- Links a robot's last drive to its tool plate and houses a circuit board, a hand-guiding button and a tool socket.
- Datum: the drive's output face, with a 26 mm pilot 5.5 mm high, eight M4 threads and a 4 mm pin on a 36 mm circle.
- A fixed 82.4 mm bore surrounds the first 6 mm; the skin beyond is 89 mm across.
- Turning seal: a V-ring on the drive's 66 mm bearing, whose lip runs on this part's underside, out to 76.4 mm across.
- Board: 64 mm across, 12 to 13.6 mm from the datum, on three M3 pillars on a 56 mm circle.
- Button: M12 × 1, at 0°, 19.5 mm up.
- Socket: M8 with one flat, at 58°, fitted from inside; its hexagon is 10 mm across flats.
- Tool plate: 74 mm spigot 3.4 mm long, six M3 screws and a 4 mm pin on an 81 mm circle.
- Torque 70 N m at peak. IP54. 800 a year.

Height is what needs working out. The board's top is at 13.6 mm. I centre the socket at 21 mm, so its hexagon spans 15.2 to 26.8 mm however it is turned. The plate's 3.4 mm spigot must stay above that, which puts the ring's top at 30.5 mm.

It is turned from 6061, then milled, drilled and anodised. A 6 mm floor bolts to the output. The first 6.8 mm are 80.8 mm across to clear the fixed bore, and the rest is 89 mm to match the skin.

The 72 mm bore passes the board and leaves an 8.5 mm wall, enough thread for the button and for M3 screws on the 81 mm circle. At the top it opens to 74 mm for the spigot.

A hexagon can't seal on a curved bore, so I mill a flat 36.3 mm from the axis, open to the top. The hole through it is D-shaped and stops the socket from turning.

CAD program (build123d, mm):

```python
"""Flange ring. Z points to the tool and X to the button; the drive's output face, the datum, lies at Z = 62."""

import math
from types import SimpleNamespace
from build123d import *

SEAM = 0.8
J6_FACE = 68
WRIST_R = 44.5
COARSE = {2.5: 0.45, 3: 0.5, 4: 0.7, 5: 0.8, 6: 1, 8: 1.25}
CLEAR = {2.5: 2.9, 3: 3.4, 4: 4.5, 6: 6.6, 8: 9}


def polar(r, angle):
    return r * math.cos(math.radians(angle)), r * math.sin(math.radians(angle))


def circle_of(count, d, start=0):
    return [polar(d / 2, start + 360 * k / count) for k in range(count)]


def broken(profile):
    """Corners (r, z) or (r, z, chamfer) as a plain outline."""
    points = []
    for before, corner, after in zip([profile[-1], *profile], profile, [*profile[1:], profile[0]]):
        if len(corner) == 2:
            points.append(corner)
        else:
            points += [tuple(c + (o - c) * corner[2] / math.dist(corner[:2], other[:2]) for c, o in zip(corner[:2], other)) for other in (before, after)]
    return points


def section(profile):
    return Face(Wire.make_polygon([(r, 0, z) for r, z in broken(profile)]))


def turned(profile, cove=0):
    """cove: a radius in the profile's second corner."""
    face = section(profile)
    if cove:
        face = face.fillet_2d(cove, face.vertices().sort_by_distance((profile[1][0], 0, profile[1][1]))[:1])
    return Solid.revolve(face, 360, Axis.Z)


def holes(plane, spots, top, d, depth, kind="drill", through=False, head=None, pitch=None, sink=0, runout=3):
    """Like holes that go down into a plane from the height top. kind: drill, ream or tap; head: a counterbore's diameter and depth; sink: a countersink's diameter;
    runout: pitches drilled past a blind thread."""
    pitch = pitch or COARSE.get(d)
    core = round(d - pitch, 2) if kind == "tap" else d - 0.2 if kind == "ream" else d
    drilled = depth if through or kind == "drill" else depth + (runout * pitch if kind == "tap" else 1)
    return SimpleNamespace(plane=plane, spots=spots, top=top, d=d, depth=depth, kind=kind, through=through, head=head, pitch=pitch, core=core, drilled=drilled, sink=sink)


def drillings(sets):
    tools = []
    for h in sets:
        mouth = [(h.head[0] / 2, 3), (h.head[0] / 2, -h.head[1]), (h.d / 2, -h.head[1])] if h.head else [(h.sink / 2 + 0.2, 0.2), (h.d / 2, (h.d - h.sink) / 2)] if h.sink else [(h.d / 2, 0.2)]
        tip = [(h.core / 2, -h.depth), (h.core / 2, -h.drilled)] if h.drilled > h.depth else []
        end = h.depth + 0.2 * h.through
        tool = turned([(0, mouth[0][1]), *mouth, (h.d / 2, -end), *tip, (0, -max(end, h.drilled))])
        tools += [h.plane.location * Pos(x, y, h.top) * tool for x, y in h.spots]
    return tools


def facing(origin, way, x_dir=(1, 0, 0)):
    return Plane(origin, x_dir=x_dir, z_dir=way)


def radial(angle, z):
    return facing((0, 0, z), (*polar(1, angle), 0), (0, 0, 1))


UP = Plane.XY
PILOT_D, PILOT_LENGTH = 26, 5.5
DOWEL_D = 4
DOWEL_LENGTH = 10
SPLINE_RECESS = 4
TIE_LENGTH = 25
TIE_THREAD = 6
BRAKE_WIDTH = 12
PILLAR = 18
BOARD = 1.6
ENCODER_DISC = 1.8
ENCODER_HUB = 6.5
ENCODER_GAP = 1.3  # inside the drive, between its own board and the encoder ring on either side


def cartridge(**sizes):
    j = SimpleNamespace(**sizes)
    j.mount_circle, j.flange_d = j.d + j.mount + 4, j.d + 2 * j.mount + 7
    j.pocket_d, j.tie_circle = j.flange_d + 1.4, j.d - 6.5
    j.race, j.race_depth = (j.boss + j.output - 2) / 2, j.roller / math.sqrt(2)
    j.cup_rear, j.boss_rear = j.boss - j.cup, j.boss - 4
    j.spline_front, j.spline_rear = j.cup_rear + j.teeth, j.cup_rear - SPLINE_RECESS
    j.floor, j.tie_seat = j.spline_rear - 9.5, j.spline_front + TIE_THREAD - TIE_LENGTH
    j.stack_front = j.floor + j.nest - 0.5 - j.end_turns
    j.stack_rear = j.stack_front - j.stack
    j.rear_bearing = j.stack_rear - j.end_turns - 0.5 + j.nest
    j.housing_end = j.rear_bearing - 6.5
    j.back = j.housing_end - 3
    j.brake_end = j.back - BRAKE_WIDTH
    j.board = j.back - PILLAR
    j.board_d, j.lead_r = j.d - 2, j.d / 2 - 4.5
    j.shaft_front, j.shaft_rear = j.boss_rear - 1, j.board + ENCODER_GAP + ENCODER_DISC + 0.7
    j.tube_front, j.tube_rear = j.output + PILOT_LENGTH + 1.5, j.board - BOARD - ENCODER_GAP - ENCODER_HUB
    j.mount_spots, j.tie_spots = circle_of(j.mounts, j.mount_circle, 180 / j.mounts), circle_of(j.ties, j.tie_circle, 180 / j.ties)
    j.output_spots, j.dowel_spots, j.pin_spots = circle_of(8, j.output_circle, 22.5), circle_of(1, j.output_circle), circle_of(1, j.mount_circle, 180)
    j.pillar_spots, j.brake_spots = circle_of(3, j.pillar_circle, 180), circle_of(3, j.brake_d - 5.5, 30)
    return j


SMALL = cartridge(name="Small", gear=17, ratio=100, rpm=3400, d=66, flange=5, output=22, race_d=52, roller=4, cup_d=43, cup=24, boss=12, teeth=7, mounts=6, mount=4, pin=4,
                  recess_d=49, boss_d=27, gear_seat=20, nose=18, nose_seal=24, shaft_bore=16, tube_seat=15.5, tube_body=15,
                  ties=12, pillar_circle=56.5, screw=4, output_circle=36, stator_d=50, rotor_d=33, stack=12, end_turns=3.5, nest=0, brake_d=48, bundle=2.8,
                  motor=0.4, amps=2.7, gauge=22, brake=0.4, rated=28, peak=70, tilt=64)
J6_SEAT = 40


def output_holes(j, plane, floor):
    return [holes(plane, j.output_spots, 0, CLEAR[j.screw], floor, through=True), holes(plane, j.dowel_spots, 0, round(DOWEL_D + 0.03, 2), floor, "ream", through=True)]


SMALL_FLOOR = 6
RING_TOP = J6_SEAT + SMALL.output
RING_END = 92.5
RING_BORE_D = 74
PLATE_CIRCLE = 81
RING_FLOOR, RING_STEP, RING_STEP_D = RING_TOP + SMALL_FLOOR, RING_END - 4, 72
SOCKET_ANGLE = 58
BUTTON, TOOL_SOCKET = radial(0, 81.5), radial(SOCKET_ANGLE, 83)
PLATE_SPOTS = circle_of(6, PLATE_CIRCLE, 30)
TOOL_BOARD_SPOTS = circle_of(3, 56, 30)
FLANGE_PIN_ANGLE, FLANGE_PIN_PROUD = 120, 2.5  # a diamond pin clocks the tool flange to the flange ring
FLANGE_PIN = circle_of(1, PLATE_CIRCLE, FLANGE_PIN_ANGLE)
FLANGE_RING = [(RING_BORE_D / 2, RING_END, 0.4), (WRIST_R, RING_END, 0.3), (WRIST_R, J6_FACE + SEAM, 0.4), (40.4, J6_FACE + SEAM), (40.4, RING_TOP, 0.4), (PILOT_D / 2, RING_TOP, 0.5),
               (PILOT_D / 2, RING_FLOOR), (33, RING_FLOOR), (33, RING_FLOOR + 5), (RING_STEP_D / 2, RING_FLOOR + 5), (RING_STEP_D / 2, RING_STEP), (RING_BORE_D / 2, RING_STEP)]
FLANGE_RING_HOLES = [*output_holes(SMALL, UP.offset(RING_FLOOR), SMALL_FLOOR), holes(UP, PLATE_SPOTS, RING_END, 3, 8.5, "tap"), holes(UP, TOOL_BOARD_SPOTS, RING_FLOOR, 3, SMALL_FLOOR, "tap", through=True),
                     holes(UP, FLANGE_PIN, RING_END, DOWEL_D + 0.01, DOWEL_LENGTH - FLANGE_PIN_PROUD, "ream")]
BUTTON_HOLE = holes(BUTTON, [(0, 0)], WRIST_R, 12, 9.5, "tap", through=True, pitch=1, sink=15)
SOCKET_HOLE, SOCKET_FLAT, SOCKET_SINK = 8.2, 3.6, 10
SOCKET_SEAT, SOCKET_SEAT_WIDTH, SOCKET_SEAT_CORNER = 36.3, 12, 3

with BuildPart() as ring:
    revolve(section(FLANGE_RING), Axis.Z)
    add(drillings([*FLANGE_RING_HOLES, BUTTON_HOLE]), mode=Mode.SUBTRACT)
    with BuildSketch(facing(TOOL_SOCKET.from_local_coords((-SOCKET_SEAT_WIDTH / 2, 0, SOCKET_SEAT - SOCKET_SEAT_CORNER)), (0, 0, 1), TOOL_SOCKET.y_dir)):
        SlotCenterToCenter(SOCKET_SEAT_WIDTH, 2 * SOCKET_SEAT_CORNER)
    extrude(amount=2 * SOCKET_SEAT_WIDTH, mode=Mode.SUBTRACT)
    with BuildSketch(TOOL_SOCKET.offset(SOCKET_SEAT - 1)):
        Circle(SOCKET_HOLE / 2)
        with Locations((SOCKET_FLAT, 0)):
            Rectangle(SOCKET_HOLE, SOCKET_HOLE, align=(Align.MIN, Align.CENTER), mode=Mode.SUBTRACT)
    extrude(amount=WRIST_R, mode=Mode.SUBTRACT)
    add(TOOL_SOCKET.location * turned([(0, WRIST_R - SOCKET_SINK / 2), (SOCKET_SINK / 2 + 1, WRIST_R + 1), (0, WRIST_R + 1)]), mode=Mode.SUBTRACT)

result = ring.part
```
